The gear turns a toy aircraft's propeller shaft, and sits at the shaft's foot under the lower bearing. Heights count from that bearing's underside.

- It is driven by a brass pinion: 10 teeth, module 0.5, 20°, profile shift +0.3, from -4.1 to -0.7, at 17.5 mm centres. The reduction is 6 to 1.
- The shaft is 2.99 mm, ends at -5.5, and is knurled over its last 5 mm. The gear must never slip on it.
- Lift of 1.4 N pulls the shaft up, and this part must pass it to the bearing's inner ring, 3.9 mm across. The shield round that ring is set back 0.2 mm, out to 5.2 mm diameter.
- The round housing leaves a radius of 16 mm.
- Up to 6,000 rpm and 22 mN m, with no grease; quiet.
- Every gram counts on a craft that carries six. Yearly need: 180,000.

The ratio sets 60 teeth. The profile is shifted by -0.3 to match the pinion, which gives 30.7 mm outside and leaves the housing free by over 0.6 mm.

Acetal runs quietly and dry on brass. The tooth force is only 22 mN m / 15 mm = 1.5 N, so a 2.5 mm face is ample. Teeth and bore are formed in the same mould half, so that they run true to each other; the plastic enters evenly round the hub's end.

To save weight the web is 0.8 mm thick, with six 6 mm holes, inside a rim that keeps the full width.

The hub is 5.5 mm long, to cover the whole knurl. Its 2.94 mm bore is 0.05 mm tighter than the shaft, and a countersink leads the shaft in. The upper end narrows to a 4.5 mm nose, which presses on the bearing's inner ring and stays clear of the recessed shield.

CAD program (FreeCAD, mm):

```python
"""Spur gear. The lower bearing's underside, from which the brief counts heights, is at z = 32 here (SPOKE_Z)."""

import math
import FreeCAD as App
import Part
from FreeCAD import Vector

MODULE = 0.5
GEAR_TEETH = 60
SHIFT = 0.3
GEAR_BACKLASH = 0.12
GEAR_Z, GEAR_W, GEAR_WEB, GEAR_HUB_Z = 28.5, 2.5, 0.8, 26.5
SPOKE_Z = 32
BEARING_BORE = 3
NOSE_R = 2.25
SHAFT_D = BEARING_BORE - 0.01


def polar(r, angle, z=0):
    return Vector(r * math.cos(math.radians(angle)), r * math.sin(math.radians(angle)), z)


def toothed(teeth, shift, backlash):
    """The outline of a spur gear, with a tooth on +x."""
    pressure, pitch_r = math.radians(20), MODULE * teeth / 2
    base, tip, root = pitch_r * math.cos(pressure), pitch_r + MODULE * (1 + shift), pitch_r - MODULE * (1.25 - shift)
    thickness = MODULE * (math.pi / 2 + 2 * shift * math.tan(pressure)) - backlash

    def half(r):
        roll = math.acos(min(base / r, 1))
        return math.degrees(thickness / (2 * pitch_r) + math.tan(pressure) - pressure - math.tan(roll) + roll)

    start = max(base, root)
    radii = [start, (start + tip) / 2, tip]
    edges = []
    for k in range(teeth):
        middle, following = 360 * k / teeth, 360 * (k + 1) / teeth
        for side in (-1, 1):
            edges.append(Part.Arc(*[polar(r, middle + side * half(r)) for r in radii]).toShape())
            if start > root:
                edges.append(Part.makeLine(polar(root, middle + side * half(root)), polar(start, middle + side * half(start))))
        edges.append(Part.makeLine(polar(tip, middle - half(tip)), polar(tip, middle + half(tip))))
        edges.append(Part.makeLine(polar(root, middle + half(root)), polar(root, following - half(root))))
    return Part.Face(Part.Wire(Part.sortEdges(edges)[0]))


teeth, web_z = toothed(GEAR_TEETH, -SHIFT, GEAR_BACKLASH), GEAR_Z + (GEAR_W - GEAR_WEB) / 2
gear = teeth.translated(Vector(0, 0, GEAR_Z)).extrude(Vector(0, 0, GEAR_W))
for z in (GEAR_Z, web_z + GEAR_WEB):
    gear = gear.cut(Part.makeCylinder(MODULE * GEAR_TEETH / 2 - 2.2, (GEAR_W - GEAR_WEB) / 2, Vector(0, 0, z)))

# Hub: its nose bears on the lower bearing's inner ring; the knurl bites into its bore
profile = [(0, GEAR_HUB_Z), (2.7, GEAR_HUB_Z), (2.8, web_z), (2.8, GEAR_Z + GEAR_W), (NOSE_R + 0.1, SPOKE_Z - 0.4), (NOSE_R, SPOKE_Z), (0, SPOKE_Z), (0, GEAR_HUB_Z)]
hub = Part.Face(Part.makePolygon([Vector(x, 0, z) for x, z in profile])).revolve(Vector(0, 0, 0), Vector(0, 0, 1), 360)
gear = gear.fuse(hub).removeSplitter()

bore_r, sink_r = SHAFT_D / 2 - 0.025, SHAFT_D / 2 + 0.15
sink_depth = (sink_r - bore_r) / math.tan(math.radians(40 / 2))
gear = gear.cut(Part.makeCylinder(bore_r, SPOKE_Z - GEAR_HUB_Z, Vector(0, 0, GEAR_HUB_Z)))
gear = gear.cut(Part.makeCone(sink_r, bore_r, sink_depth, Vector(0, 0, SPOKE_Z), Vector(0, 0, -1)))
for k in range(6):
    gear = gear.cut(Part.makeCylinder(3, GEAR_W, polar(8.2, 60 * k, GEAR_Z)))

result = gear.removeSplitter()
Part.show(result)
```
